The outer shell of a freezer door carries its hinge parts, handle and lock, and holds the foam.

Datum: cabinet front, on the centreline, level with the lower hinge's top face.

- Hinge axis: 334 mm right, 39 mm forward. Hinge faces are 1,575 mm apart; bearings take 4 mm below the shell and 10.3 mm above.
- From the axis (right, rearward), M6 bolts: top (7, 13), (-35, 0), (-57, 0); bottom (-35, 0), (-53, 0). On the axis: a 12 mm bush above, a 22 mm cartridge below.
- Handle: M5 screws 257 mm left, 868.5 and 1,203.5 mm up.
- Lock: 19 mm barrel, 16 mm across flats, 263 mm left, 1,520 mm up. Its cam, 20 to 22 mm behind the front, rises through the top behind a fixed keeper. A cover inside the shell keeps the foam off the lock's nut and cam.
- A plastic skin closes the back, 17 mm from the cabinet. Foam enters by a 12 mm hole in the middle of the bottom edge.
- Load: 150 N at the handle, 591 mm from the axis, against the door's stop, which the top bolts hold.
- Ethanol wiping. 3,000 yearly.

The shell needs a smooth face and edges that the hinge parts can bolt through, so it is one sheet folded to a pan. I use 0.91 mm steel, laser-cut, folded and powder-coated. At 3,000 a year a press tool of this size has few pieces to pay for it.

The pan is 700 x 1,559 mm and 43 mm deep. That height leaves 1.7 mm of play between the hinges. The long sides run the full height, past the ends of the top and bottom edges, but a slit of 0.9 mm stays open at each corner. Foam would run out there, so the slits must be covered inside with porous tape, which lets the air out, before the door is foamed. The long sides end in inward lips, 12.5 mm from the outer face, on which the skin lies.

The flat-sided lock hole keeps the barrel from turning with the key. Above it, the top edge has an opening of 80 x 17 mm, through which the lock's nut and cam go in. Its rear edge lies just under 1 mm behind the cam. When someone pulls the locked door, this edge backs the cam against the keeper; otherwise the cam would bend from its far end at the barrel.

The stop's 150 x 0.591 = 89 N m is too much for thin sheet at three bolts, so the pan relies on thick plates behind them.

CAD program (OpenSCAD, mm):

```openscad
// Door pan. Its origin is the middle of its front face, 60 mm ahead of the brief's datum
// and 783.5 mm above it; x points right, y rearward, z up.
// DOOR_BOTTOM and the other heights below count from 63 mm under that datum.

$fn = 96;
eps = 0.01;

T = 0.91;
T_TRAY = 1.9;
T_STOP = 4.76;
M6_CLEAR = 6.6;
POUR_D = 12;
DOOR_W = 700;
DOOR_T = 43;
DOOR_Y = -60;
DOOR_BOTTOM = 67;
DOOR_TOP = 1626;
DOOR_H = DOOR_TOP - DOOR_BOTTOM;
DOOR_MID = (DOOR_TOP + DOOR_BOTTOM) / 2;
DOOR_RETURN = 12.5;
PIVOT_X = 334;
PIVOT_Y = -39;
BUSH_D = 12;
CARTRIDGE_D = 22;
DOOR_HOLES = [[-35, 0], [-53, 0]];  // from the pivot
STOP_HOLES = [[7, 13], [-35, 0], [-57, 0]];
HANDLE_X = -257;
HANDLE_Z = 1099;
HANDLE_PITCH = 335;
LOCK_X = -263;
LOCK_Z = 1583;
BARREL_D = 19;
BARREL_FLAT = 16;
BARREL_L = 20;
UP = [0, 0, 0];
FRONT = [90, 0, 0];

DOOR_POUR = [0, DOOR_Y + DOOR_T / 2, DOOR_BOTTOM];
DOOR = [0, DOOR_Y, DOOR_MID];
UPPER_PIVOT = [PIVOT_X, PIVOT_Y, DOOR_TOP];
LOWER_PIVOT = [PIVOT_X, PIVOT_Y, DOOR_BOTTOM];
LOCK = [LOCK_X, DOOR_Y, LOCK_Z];
HANDLE_PLATE = [HANDLE_X, DOOR_Y + T + T_TRAY, HANDLE_Z];
STOP_BOLTS = [for (p = STOP_HOLES) UPPER_PIVOT + [p[0], p[1], T_STOP]];
CARTRIDGE_BOLTS = [for (p = DOOR_HOLES) LOWER_PIVOT + [p[0], p[1], -2]];
HANDLE_SCREWS = [for (s = [-1, 1]) HANDLE_PLATE + [0, 0, s * HANDLE_PITCH / 2]];

// Closed sheet profile, w wide and h high, standing on the x axis; bends have inner radius t.
module folded(w, h, t) {
    module core() {
        translate([-w / 2 + 2 * t, 2 * t]) square([w - 4 * t, h - 4 * t]);
    }
    difference() {
        offset(r = 2 * t) core();
        offset(r = t) core();
    }
}

module block(xs, ys, zs) {
    translate([xs[0], ys[0], zs[0]])
        cube([xs[1] - xs[0], ys[1] - ys[0], zs[1] - zs[0]]);
}

// Cutters for holes at places of the product, in the door's own frame.
module pierce(places, d, way = UP, depth = 34) {
    for (place = places)
        translate(place - DOOR) rotate(way)
            cylinder(d = d, h = depth, center = true);
}

module double_d() {
    intersection() {
        circle(BARREL_D / 2 + 0.1);
        square([2 * BARREL_D, BARREL_FLAT + 0.2], center = true);
    }
}

module door_pan() {
    x = DOOR_W / 2;
    z = DOOR_H / 2;
    difference() {
        union() {
            // front with the top and bottom flanges
            rotate([0, -90, 0])
                linear_extrude(2 * (x - 2 * T), center = true)
                    difference() {
                        folded(DOOR_H, DOOR_T + 4 * T, T);
                        translate([-z - 1, DOOR_T]) square([DOOR_H + 2, 5 * T]);
                    }
            // front with the sides and their returns
            linear_extrude(2 * (z - 2 * T), center = true)
                difference() {
                    folded(DOOR_W, DOOR_T, T);
                    translate([-x + DOOR_RETURN, DOOR_T - 2 * T])
                        square([DOOR_W - 2 * DOOR_RETURN, 3 * T]);
                }
            for (s = [0, 1])  // the sides run on past the end flanges, a slit of T away
                mirror([s, 0, 0])
                    block([x - T, x], [2 * T, DOOR_T - 2 * T], [-z, z]);
        }
        // lock hole 19, 16 across flats
        translate(LOCK - DOOR) rotate(FRONT)
            translate([0, 0, -T - eps]) linear_extrude(T + 2 * eps) double_d();
        // way in for the lock's nut and cam; its rear edge backs the cam
        block([LOCK_X - 24, LOCK_X + 56], [6, BARREL_L + 3], [z - T - eps, z + eps]);
        pierce(HANDLE_SCREWS, 5.5, FRONT);
        pierce([DOOR_POUR], POUR_D);
        pierce([UPPER_PIVOT], BUSH_D + 1);
        pierce([LOWER_PIVOT], CARTRIDGE_D + 0.5);
        pierce(concat(STOP_BOLTS, CARTRIDGE_BOLTS), M6_CLEAR);
    }
}

door_pan();
```
